Where a robot's cable bundle arches over the elbow, it needs two fixed points on top of the arm.

- Datum: centre of a flat pad on the arm, 132 × 100 mm, x to the right along the cable.
- The pad has four M8 threads at x 8 and 52, y ±28.
- Two bought saddle clamps hold the 44 mm bundle along y = 0, one at x 170 and one at x −35. Each takes two M6 screws at y ±34 and has a foot 22 mm wide and 82 mm long.
- The first clamp therefore hangs 104 mm beyond the pad.
- Allow 200 N in any direction at a clamp as the elbow swings, millions of times.
- Clamps are renewed on site with one hand on the cable.
- Dusty hall. 300 pieces a year.

Renewing a clamp with one hand means no loose nuts, so the bracket carries the M6 threads itself. A 12 mm plate gives them two diameters of engagement.

The same thickness makes the overhang stiff without a bend or rib. The weakest place is beside a 65 × 44 mm window between pad and outer clamp, where 44 mm of width remains. There 200 N at 90 mm gives 18 Nm over 1,056 mm³, about 17 MPa, which is low enough for endless swinging in S235.

The plate is 255 × 88 mm, so it supports both clamp feet over their whole length, and its corners are rounded to 12 mm. Four 9 mm holes take the M8 screws.

It is laser cut, then the four M6 holes are drilled and tapped in a jig. Tumbling takes off edges that could chafe the cable, and zinc plating keeps rust off.

CAD program (CadQuery, mm):

```python
"""Cable bracket. The centre of the arm's pad lies at x = 0, y = 200, z = 0; z points up."""

import cadquery as cq


def corners(u, v, centre=(0, 0)):
    return [(centre[0] + a * u, centre[1] + b * v) for a, b in ((1, 1), (-1, 1), (-1, -1), (1, -1))]


CLAMP_BORES = {"Trunk clamp": 44, "Hose clamp": 26, "Branch clamp": 20}


def clamp_screws(kind):
    return [(0, s * (CLAMP_BORES[kind] / 2 + 12)) for s in (-1, 1)]


BRACKET_Y, BRACKET_THICK = 200, 12
BRACKET_SCREWS = corners(22, 28, (30, 0))  # from the bracket's centre line
BRACKET_CLAMPS = {"elbow": ("Trunk clamp", 170), "barrel": ("Trunk clamp", -35)}
CLAMP_SCREWS = [(x + u, v) for kind, x in BRACKET_CLAMPS.values() for u, v in clamp_screws(kind)]

window = cq.Sketch().rect(145 - 80, 2 * 22).vertices().fillet(18)

result = (
    cq.Workplane("XY", origin=((195 - 60) / 2, BRACKET_Y, 0))
    .box(195 + 60, 2 * 44, BRACKET_THICK, centered=(True, True, False))
    .edges("|Z")
    .fillet(12)
    .faces(">Z")
    .workplane(origin=(0, BRACKET_Y, BRACKET_THICK))
    .pushPoints(BRACKET_SCREWS)
    .hole(9)
    # clamp screws, M6
    .pushPoints(CLAMP_SCREWS)
    .hole(6)
    .pushPoints([((80 + 145) / 2, 0)])
    .placeSketch(window)
    .cutThruAll()
)
```
